This camera quadcopter's roof carries four folding arms; 100,000 are needed a year. Measured from its seam with the lower shell (31.8 mm across) and the body's centre, nose toward −y, each pivot at x, y = ±16.5 takes an 8.6 mm drum, bored 3.2 mm and topping out at +2.1, that swings a 5.1 mm wide arm 93° anticlockwise from the diagonal and rises 0.45 against a 4.2 mm spring ending at +4.2; below it the lower shell has a 3.1 mm socket, floor at −3.2, with a screw hole, and above it a ring of 8.4 mm bore, 10.2 mm outside, sits at +3.9. Two boards, tops at +0.2 and +4.0, have 1.2 mm locating holes at ±(11.8, −6.6) and ±(6.9, 6.4), a 5 mm camera neck crosses the nose at the seam with a 4.6 mm square sensor base behind it, a 4 × 2.9 mm charging socket opens at x = −14.1, and an arm may bring 20 N sideways or 15 N upward, 15.4 mm from its pivot.

Everything hangs from the four pivots, so each is moulded in one with the roof: a cap, a post and a curved skirt. ABS, injection moulded, gives all this in one shot at 0.9 mm wall.

The 3 mm post runs down into the lower shell's socket and has a 1.1 mm pilot for a thread-forming screw. The cap is hollow for the spring, under a 1 mm roof. The skirt, about 1 mm thick, wraps the drum outside the arm's swing, and its two ends help to stop the arm. Where the side walls meet the skirts, R0.4 fillets carry the pivot loads into the shell.

Pegs under the roof hold both boards down, and two pins for each board enter its locating holes. Two ribs stand behind the nose. The charging port and the tail gap open at the seam, with edges leaning 3°, so the mould's halves form them by shutting on each other.

The model, in CadQuery:

```python
"""Upper shell. The seam with the lower shell is at z = 15, so heights here are 15 more than those measured from the seam."""

import math
import cadquery as cq

PIVOT = 16.5  # x and y of each fold pivot
FOLD = 93  # degrees that an arm turns from open to folded
WALL = 0.9
DRAFT = 1
BORE_DRAFT = 0.6
SHUT_DRAFT = 3  # where the mould's halves shut on each other, at the charging port and the tail gap
LEAD_IN = 0.3
INSIDE_R, ROOT_R = 0.4, 0.25  # between walls; round pegs and posts, where more would sink the face behind
CORNERS = {"front left": (-45, "A", -43), "front right": (-135, "B", 43), "rear left": (45, "B", 42), "rear right": (135, "A", -42)}
PIVOT_R = PIVOT * math.sqrt(2)
SEAM = 15
OUTLINE = [(14.5, 0), (15.9, 9.5), (15.9, 15.9), (9.5, 15.9), (0, 15)]  # a quarter of the seam, waisted on each side
APEX, NOTCH, TIP = (0, 0, 22.9), (0, 7.8, 22.5), (8.4, 8.4, 22.4)  # the star-shaped crown
SHOULDER, CREST_END, VALLEY = (5.7, 10, 22.35), (13, 13, 19), (0, 11.9, 17.3)  # ridges and the slopes between them
LEDGE_RIM = (15, 16.4)  # how far out, and how high, the ledge under each slope ends
DECK_W, DECK_Y, DECK_Z, DECK_LEAN = 20, 14.1, 19.7, 12  # the raised deck at the tail
NOSE_W, NOSE_Y, NOSE_Z = 7.4, -14.9, 18.5  # hood over the camera
COLLAR_D, COLLAR_Y = 6.8, -15.9
HOOD_W, HOOD_X, HOOD_Z = 8.2, -14.75, 19.2  # hood over the charging socket
PORT_W, PORT_TOP, HOOD_NOTCH_W, HOOD_NOTCH_X = 6.2, 18.3, 3.8, -12.9
TAIL_W, TAIL_TOP = 12.8, 16.6  # a gap in the ledge under the deck: the lights shine out of it, and warm air leaves
LIFT, END_PLAY = 0.45, 0.15
SPRING_D = 4.2
DRUM_D = 8.6
DRUM_TOP = 17.1
POCKET_D, POCKET_R = DRUM_D + 0.2, 0.25
SKIRT_D, LIP_D, LIP_TOP = 10.8, 11.9, 15.9
CAP_D, CAP_TOP, CAP_ROOF, EAR_D, EAR_Z = 8.3, 20.2, 19.2, 9.2, DRUM_TOP + LIFT + END_PLAY
RING_D = 10.2
RING_Z = 18.9
POST_D = 3
POST_Z = 11.8
PILOT_D = 1.1
WEB_W = 5.1
STOP_Y = WEB_W / 2 + 0.02  # the arm's web stands against the ends of lip and skirt when open, and against the skirt's other end when folded
NECK_D, NECK_PLAY, BEZEL_BACK = 5, 0.1, -13.85  # the bezel's neck lies in the collar, and its shoulder passes a blow on the nose to both shells
SENSOR_W = 4.6
SENSOR_T = 1.6
CRADLE_PLAY = 0.1  # two ribs in the hood take the sensor's square base and keep the camera level
PCB = 0.8
BOARD_Z = 14.4
BOARD_TOP = BOARD_Z + PCB
BOARD_Y = 12.85
CLAMP_X = 11.8
CLAMP_Y = 6.6
CLAMP_D = 1.8
PIN_D = 1
UPPER_CLAMP_D = 1.6  # slimmer, so that the slope above it doesn't sink
CLAMPS = [(sx * CLAMP_X, sy * CLAMP_Y) for sx in (1, -1) for sy in (1, -1)]
PINS = [(CLAMP_X, -CLAMP_Y), (-CLAMP_X, CLAMP_Y)]
HEADER_H = 1
STRIP_H = 2
WIFI_Z = BOARD_TOP + STRIP_H + HEADER_H
KEEPER_X, KEEPER_Y, KEEPER_PLAY = 6.9, 6.4, 0.1  # pegs under the crown keep the WiFi board plugged in; two have a pin that locates it
KEEPERS = [(sx * KEEPER_X, sy * KEEPER_Y) for sx in (1, -1) for sy in (1, -1)]
WIFI_PINS = [(KEEPER_X, KEEPER_Y), (-KEEPER_X, -KEEPER_Y)]
PIVOTS = [cq.Location((0, 0, 0), (0, 0, 1), way) * cq.Location((PIVOT_R, 0, 0)) for way, _, _ in CORNERS.values()]


def lean(height, angle=DRAFT):
    return abs(height) * math.tan(math.radians(angle))


def polar(r, angle):
    return r * math.cos(math.radians(angle)), r * math.sin(math.radians(angle))


def placed(body, places):
    """A copy of the body at each location."""
    return cq.Workplane().newObject([body.val().moved(place) for place in places])


def at_points(body, points):
    """A copy of the body at each (x, y)."""
    return placed(body, [cq.Location((x, y, 0)) for x, y in points])


def turned(profile):
    """The profile (radius, z) revolved about the z axis."""
    return cq.Workplane("XZ").polyline(profile).close().revolve(360, (0, 0), (0, 1))


def peg(d, z0, z1, taper=DRAFT):
    """A round of diameter d at z0 that narrows by its draft toward z1."""
    return turned([(0, z0), (d / 2, z0), (d / 2 - lean(z1 - z0, taper), z1), (0, z1)])


def shrunk(corners, distance):
    """The counterclockwise outline with each side moved inward, its corners kept sharp."""
    points = [cq.Vector(corner) for corner in corners]
    moved = []
    for i, point in enumerate(points):
        a = (point - points[i - 1]).normalized()
        b = (points(i + 1) if callable(points) else points[(i + 1) % len(points)]) - point
        b = b.normalized()
        moved.append(point + (b - a) * (distance / a.cross(b).z))
    return moved


def prism(corners, z0, z1, taper=DRAFT, inset=0):
    """The outline at z0, drawn toward z1 with draft."""
    outline = shrunk(corners, inset)
    low = [point + cq.Vector(0, 0, z0) for point in outline]
    high = [point + cq.Vector(0, 0, z1) for point in shrunk(outline, lean(z1 - z0, taper))]
    sides = [[low[i - 1], low[i], high[i], high[i - 1]] for i in range(len(low))]
    faces = [cq.Face.makeFromWires(cq.Wire.makePolygon(loop, close=True)) for loop in [low, high, *sides]]
    return cq.Workplane(obj=cq.Solid.makeSolid(cq.Shell.makeShell(faces)))


def rect(x0, x1, y0, y1):
    return [(x0, y0), (x1, y0), (x1, y1), (x0, y1)]


def slab(x0, x1, width, z0, z1, taper=DRAFT):
    """A block along x, centred on y = 0."""
    return prism(rect(x0, x1, -width / 2, width / 2), z0, z1, taper)


def rod_y(d, front, back):
    """A round of diameter d on the lens axis."""
    profile = [(0, front), (d / 2, front), (d / 2, back), (0, back)]
    return cq.Workplane("XY", origin=(0, 0, SEAM)).polyline(profile).close().revolve(360, (0, 0), (0, 1))


def over_facet(a, b, c, wall):
    """All that lies above the plane through three corners, sunk by wall."""
    a, b, c = cq.Vector(a), cq.Vector(b), cq.Vector(c)
    normal = (b - a).cross(c - a).normalized()
    if normal.z < 0:
        normal = normal * -1
    return cq.Workplane(cq.Plane(a - normal * wall, normal=normal)).rect(120, 120).extrude(60)


def seam_outline():
    half = OUTLINE + [(-x, y) for x, y in OUTLINE[-2:0:-1]]
    return half + [(-x, -y) for x, y in half]


def folded_stop(y, behind=0):
    """The point at y on the face that stops the folded arm, or so far behind it."""
    along_x, along_y = polar(1, FOLD)
    return (y * along_x - STOP_Y - behind) / along_y, y


def board_pin(z0, z1):
    """A pin that hangs from z1 into a board's locating hole."""
    return turned([(0, z0 + 0.05), (PIN_D / 2 - 0.2, z0 + 0.05), (PIN_D / 2, z0 + LEAD_IN), (PIN_D / 2, z1), (0, z1)])


def canopy(wall=0):
    """The faceted body above the seam; with wall, the room inside it."""
    roof = prism(rect(0, 18, 0, 18), SEAM, 24, 0)
    for corners in ((APEX, NOTCH, TIP), (TIP, SHOULDER, CREST_END), (NOTCH, SHOULDER, VALLEY)):
        roof = roof.cut(over_facet(*corners, wall))
        roof = roof.cut(over_facet(*[(y, x, z) for x, y, z in corners], wall))
    roof = roof.mirror("YZ", union=True).mirror("XZ", union=True)

    ledges = slab(-18, 18, 36, SEAM, VALLEY[2] + 1, 0)
    slope = over_facet(VALLEY, (-1, *LEDGE_RIM), (1, *LEDGE_RIM), wall)
    for side in range(4):
        ledges = ledges.cut(slope.rotate((0, 0, 0), (0, 0, 1), 90 * side))

    deck = prism(rect(-DECK_W / 2, DECK_W / 2, 5, 16), SEAM, DECK_Z - wall, 0, wall)
    deck = deck.cut(over_facet((-1, DECK_Y, DECK_Z), (1, DECK_Y, DECK_Z), (0, DECK_Y + lean(1, DECK_LEAN), DECK_Z - 1), wall))
    if wall:
        deck = deck.edges().filter(lambda e: e.Center().z > SEAM + 0.01).fillet(INSIDE_R)

    return (
        roof.union(ledges)
        .union(deck)
        .intersect(prism(seam_outline(), SEAM, 24, inset=wall))
        .union(prism(rect(-NOSE_W / 2, NOSE_W / 2, NOSE_Y, -5), SEAM, NOSE_Z - wall, inset=wall))
        .union(prism(rect(HOOD_X, -5, -HOOD_W / 2, HOOD_W / 2), SEAM, HOOD_Z - wall, inset=wall))
    )


def ear():
    """One pivot of the upper shell: cap, skirt and lip."""
    skirt = peg(SKIRT_D, SEAM, RING_Z).intersect(
        prism([folded_stop(-STOP_Y), folded_stop(8), (-8, 8), (-8, -8), (8, -8), (8, -STOP_Y)], SEAM, RING_Z, BORE_DRAFT)
    )
    lip = peg(LIP_D, SEAM, LIP_TOP).intersect(prism(rect(-8, 8, -8, -STOP_Y), SEAM, LIP_TOP))
    cap = turned([(0, EAR_Z), (EAR_D / 2, EAR_Z), (EAR_D / 2 - lean(RING_Z - EAR_Z), RING_Z), (CAP_D / 2, RING_Z), (CAP_D / 2 - 0.02, CAP_TOP - 0.15), (CAP_D / 2 - 0.17, CAP_TOP),
                  (0, CAP_TOP)])
    return cap.union(skirt).union(lip)


def drum_room():
    """What the upper shell leaves free for an arm's drum and for its spring."""
    drum = peg(POCKET_D + 0.05, SEAM, EAR_Z, taper=BORE_DRAFT).edges(">Z").fillet(POCKET_R)
    spring = peg(SPRING_D + 1.4, EAR_Z, CAP_ROOF, taper=3).edges(">Z").fillet(INSIDE_R)
    return drum.union(spring)


def wall_meets_ear(edge):
    """Whether the edge is an upright one between a side wall and a skirt or lip."""
    middle = edge.positionAt(0.5)
    upright = abs(edge.endPoint().z - edge.startPoint().z) > 0.5
    return edge.geomType() != "LINE" and upright and 15.8 < max(abs(middle.x), abs(middle.y)) < 15.91


def upper_skin():
    """The upper shell as seen from above, solid down to the seam."""
    return (
        canopy()
        .cut(placed(peg(RING_D + 0.1, RING_Z, 24, taper=-DRAFT), PIVOTS))  # seat of the ring
        .union(placed(ear(), PIVOTS))
        .edges().filter(wall_meets_ear).fillet(INSIDE_R)  # where the side walls meet the skirts, and carry the pivots
        .union(rod_y(COLLAR_D, COLLAR_Y, NOSE_Y + 0.5))
        .cut(cq.Workplane("XY", origin=(0, 0, SEAM)).rect(60, 60).extrude(-10))
    )


def tail_gap():
    return prism(rect(-TAIL_W / 2, TAIL_W / 2, BOARD_Y, 17), SEAM, TAIL_TOP, SHUT_DRAFT)


def charging_port():
    """The opening in the side hood, with the notch in its roof."""
    port = slab(-16, HOOD_X + 2, PORT_W, SEAM, PORT_TOP, SHUT_DRAFT)
    return port.union(slab(-16, HOOD_NOTCH_X, HOOD_NOTCH_W, PORT_TOP - 0.5, HOOD_Z + 1, SHUT_DRAFT))


def neck_bore():
    return rod_y(NECK_D + NECK_PLAY, COLLAR_Y - 1, BEZEL_BACK)


def around_pivot(edge):
    """Whether the edge lies on the room's round wall about a pivot, above the seam."""
    middle = edge.positionAt(0.5)
    r = math.hypot(abs(middle.x) - PIVOT, abs(middle.y) - PIVOT)
    return middle.z > SEAM + 0.01 and abs(r - (SKIRT_D + 0.9) / 2 - lean(middle.z - SEAM)) < 0.01


def peg_root(x, y):
    """Picks the edges where the pegs at (+-x, +-y) meet the roof."""
    return lambda e: e.geomType() == "ELLIPSE" and math.hypot(abs(e.Center().x) - x, abs(e.Center().y) - y) < 1.2


def post_root(edge):
    return edge.geomType() == "CIRCLE" and abs(edge.Center().z - CAP_ROOF) < 0.01 and POST_D / 2 < edge.radius() < POST_D / 2 + 0.1


room = canopy(WALL).cut(placed(peg(SKIRT_D + 0.9, SEAM, 24, taper=-DRAFT), PIVOTS))
room = room.edges().filter(around_pivot).fillet(INSIDE_R)
room = room.cut(at_points(peg(UPPER_CLAMP_D, BOARD_TOP, 22, taper=-BORE_DRAFT), CLAMPS))
room = room.edges().filter(peg_root(CLAMP_X, CLAMP_Y)).fillet(ROOT_R)
room = room.cut(at_points(peg(CLAMP_D, WIFI_Z + PCB + KEEPER_PLAY, 22, taper=-DRAFT), KEEPERS))
room = room.edges().filter(peg_root(KEEPER_X, KEEPER_Y)).fillet(ROOT_R)
inner = (SENSOR_W + CRADLE_PLAY) / 2 + lean(SENSOR_W / 2, BORE_DRAFT)
for side in (1, -1):
    room = room.cut(prism(rect(*sorted((side * inner, side * (inner + WALL))), NOSE_Y, BEZEL_BACK + SENSOR_T), BOARD_TOP + 0.1, NOSE_Z, -BORE_DRAFT))

# post with the screw's pilot
post = turned([(0, CAP_TOP - 0.5), (0, CAP_ROOF), (PILOT_D / 2, CAP_ROOF), (PILOT_D / 2, POST_Z + 0.2), (PILOT_D / 2 + 0.2, POST_Z),
               (POST_D / 2 - 0.2, POST_Z), (POST_D / 2, POST_Z + 0.2), (POST_D / 2 + 0.07, CAP_TOP - 0.5)])

shell = upper_skin().cut(room).cut(placed(drum_room(), PIVOTS)).union(placed(post, PIVOTS))
shell = shell.edges().filter(post_root).fillet(ROOT_R)  # the posts' roots, inside the springs
shell = shell.union(at_points(board_pin(BOARD_Z, BOARD_TOP), PINS))
shell = shell.union(at_points(board_pin(WIFI_Z, WIFI_Z + PCB + KEEPER_PLAY), WIFI_PINS))
shell = shell.cut(neck_bore()).cut(tail_gap()).cut(charging_port())

result = shell
```
